Housing for the suction fan of a robot vacuum. Datum: fan axis on the upper face of the flat plate that closes the housing from below; x right, y forward, height up, mm.

The impeller is 56 across, between heights 0.7 and 8.8, with its back dished down to 7.4 within 11 of the axis, turning clockwise from above at 14,000 rpm. It draws air through the plate and moves about 2.2 l/s. Its motor stands on top: 24 across, 33 g, front face at height 11, with a 6.2 boss and two M2 threads at x ±8. Four 2.3 screws go down through the plate at (-38,12), (-25,-28), (45,-12) and (35.5,25).

The air leaves through a grille in the machine's rear wall, about 40 behind the axis, with slots from height 7 to 33. A bin well limits us to y 39 in front. Clean, filtered air; 100,000 a year.

The housing has to collect air round the impeller, turn it to the rear and carry the motor. Injection-moulded ABS, 1.5 mm thick, does all three in one piece.

The inner wall is built from two arcs. Its gap to the impeller grows from 3 mm at the rear through 5 on the left and 7.5 in front to 12 on the right, then runs into a duct about 26 mm wide and 9.5 high. At 2.2 l/s that is 9 m/s. Most of the grille lies higher than the duct, so a notch in the duct's roof, 18 mm wide and 6.5 to 9 mm deep from the mouth's edge, lets air turn upward.

The motor stands in a ring 3 mm high with a 24.3 mm bore. Its boss centres it in a 6.4 mm hole, and two screws hold it from inside. Four ears take the screws to the plate. The mouth leans by 5 degrees, so the mould's halves shut there without rubbing and no slide is needed.

CAD program (build123d, mm):

```python
"""Fan scroll. Heights count from the floor under the machine: the brief's datum is at z = 21.5."""

import math
from build123d import *

SIDES = (-1, 1)  # left, right
CUT = Mode.SUBTRACT
THIN = 1.5
DRAFT = 1
SHUT_OFF = 5
THIN_CORNER_R = THIN / 2
CLEAR = 2.6
MOTOR_D = 24
MOTOR_BOSS_D = 6.2
MOTOR_SCREW_R = 8
PLENUM_Z = 20
SCROLL_ROOF = 31
FAN_SCREWS = [(-38, 12), (-25, -28), (45, -12), (35.5, 25)]
FAN_FLOOR = PLENUM_Z + THIN
FAN_MOUTH_R, FAN_MOUTH_ANGLE = 33.6, 8


def polar(r, angle, about=(0, 0)):
    return about[0] + r * math.cos(math.radians(angle)), about[1] + r * math.sin(math.radians(angle))


def rect(w, h, r=0, at=(0, 0), turn=0):
    with BuildSketch() as sketch, Locations(at):
        RectangleRounded(w, h, r, rotation=turn) if r else Rectangle(w, h, rotation=turn)
    return sketch.sketch


def disc(d, at=(0, 0)):
    with BuildSketch() as sketch, Locations(at):
        Circle(d / 2)
    return sketch.sketch


def poly(*corners):
    """A polygon; a corner (x, y, r) is rounded."""
    points = [c[:2] for c in corners]
    if sum(a[0] * b[1] - a[1] * b[0] for a, b in zip(points, points[1:] + points[:1])) < 0:
        points.reverse()
    with BuildSketch() as sketch:
        Polygon(*points, align=None)
        for x, y, r in (c for c in corners if len(c) == 3):
            fillet(sketch.vertices().sort_by_distance((x, y, 0))[0], r)
    return sketch.sketch


def link(a, ra, b, rb):
    """Two circles and the tangents between them."""
    way = math.degrees(math.atan2(b[1] - a[1], b[0] - a[0]))
    spread = math.degrees(math.acos((ra - rb) / math.dist(a, b)))
    return poly(polar(ra, way + spread, a), polar(ra, way - spread, a), polar(rb, way - spread, b), polar(rb, way + spread, b)) + disc(2 * ra, a) + disc(2 * rb, b)


def prism(outline, z0, z1, draft=DRAFT, r=0):
    """The outline at z0, drawn to z1 and narrowing on the way by the draft; r rounds its edge at z1."""
    with BuildPart() as body:
        for face in outline.faces():
            extrude(face if face.normal_at().Z > 0 else -face, amount=abs(z1 - z0), taper=draft)
        if r:
            fillet(body.faces().sort_by(Axis.Z)[-1].edges(), r)
    return Pos(0, 0, z0) * (body.part if z1 > z0 else body.part.mirror(Plane.XY))


def turned(*profile):
    """A solid of revolution about Z, from (radius, z) corners."""
    with BuildPart() as body:
        revolve(Plane.XZ * poly(*profile), Axis.Z)
    return body.part


def place(solid, at=((0, 0),), mode=Mode.ADD):
    """Adds copies of a solid to the piece that is being built, or cuts them from it."""
    add([(p if isinstance(p, Location) else Pos(*p)) * solid for p in at], mode=mode)


def pad(outline, z0, z1, draft=DRAFT, at=((0, 0),), r=0):
    place(prism(outline, z0, z1, draft, r), at)


def pocket(outline, z0, z1, draft=DRAFT, at=((0, 0),), r=0):
    place(prism(outline, z0, z1, draft, r), at, CUT)


def blend(piece, z, r, where=lambda point: True):
    """Rounds the inside corners where walls stand on, or hang from, the level faces at this height."""
    faces, corners = piece.faces(), []
    for floor in (f for f in faces.filter_by(Plane.XY) if abs(f.center().Z - z) < 0.001):
        up = floor.normal_at().Z
        roots = {edge for wall in faces if (wall.center().Z - z) * up > 0.001 for edge in wall.edges() if abs(wall.normal_at(edge.center()).Z) < 0.7} & set(floor.edges())
        corners += [edge for edge in floor.edges() if edge in roots and where(edge.center())]
    fillet(corners, r)


def boss(d, z0, z1, at=((0, 0),), draft=DRAFT):
    """A round boss that rises from z0 and is d across at its tip."""
    place(turned((0, z0), (d / 2 + abs(z1 - z0) * math.tan(math.radians(draft)), z0), (d / 2, z1), (0, z1)), at)


def hole(d, z0, z1, at=((0, 0),), draft=0, lead=0):
    """A hole with its mouth, and its lead-in, at z0."""
    mouth = [(d / 2 + lead, z0), (d / 2, z0 + math.copysign(lead, z1 - z0))] if lead else [(d / 2, z0)]
    place(turned((0, z0), *mouth, (d / 2 - abs(z1 - z0) * math.tan(math.radians(draft)), z1), (0, z1)), at, CUT)


def scroll_outline(by=0, mouth=-40):
    """A spiral of two arcs about the fan's axis, opening clockwise into a duct at the rear."""
    small, large, front = 33.25, 40, 35.5
    quarter = disc(2 * (large + by), (0, front - large)) & rect(50, 50, at=(25, front - large + 25))
    return disc(2 * (small + by), (0, front - small)) + quarter + poly((14 - by, mouth), (large + by, mouth), (large + by, front - large), (14 - by, front - large))


def ahead_of_mouth():
    return Rot(0, 0, FAN_MOUTH_ANGLE) * rect(200, 200, at=(0, 100 - FAN_MOUTH_R))


def fan_ears():
    return Sketch() + [link(at, 3.2, (at[0] * 0.75, at[1] * 0.75), 5) for at in FAN_SCREWS]


def scroll_room():
    return prism(scroll_outline(0, -45), FAN_FLOOR, SCROLL_ROOF, r=THIN_CORNER_R)


def scroll_mouth():
    """All that lies ahead of the duct's mouth, which is turned toward the wall and leans."""
    return prism(ahead_of_mouth(), FAN_FLOOR, SCROLL_ROOF + 10, SHUT_OFF)


top = SCROLL_ROOF + THIN
with BuildPart() as scroll:
    pad(scroll_outline(THIN), FAN_FLOOR, top, r=THIN)
    pad(fan_ears(), FAN_FLOOR, FAN_FLOOR + THIN, 0)
    boss(MOTOR_D + 3, top, top + 3)
    blend(scroll, top, THIN_CORNER_R)
    place(scroll_mouth(), mode=Mode.INTERSECT)
    place(scroll_room(), mode=CUT)
    pocket(rect(18, 12, 2, (30, -27)), top, SCROLL_ROOF, 0)  # lets the air turn up to the grille
    hole(MOTOR_D + 0.3, top + 3, top)
    hole(MOTOR_BOSS_D + 0.2, top, SCROLL_ROOF)
    hole(2.3, top, SCROLL_ROOF, [(s * MOTOR_SCREW_R, 0) for s in SIDES])
    hole(CLEAR, FAN_FLOOR + THIN, FAN_FLOOR, FAN_SCREWS)

result = scroll.part
```
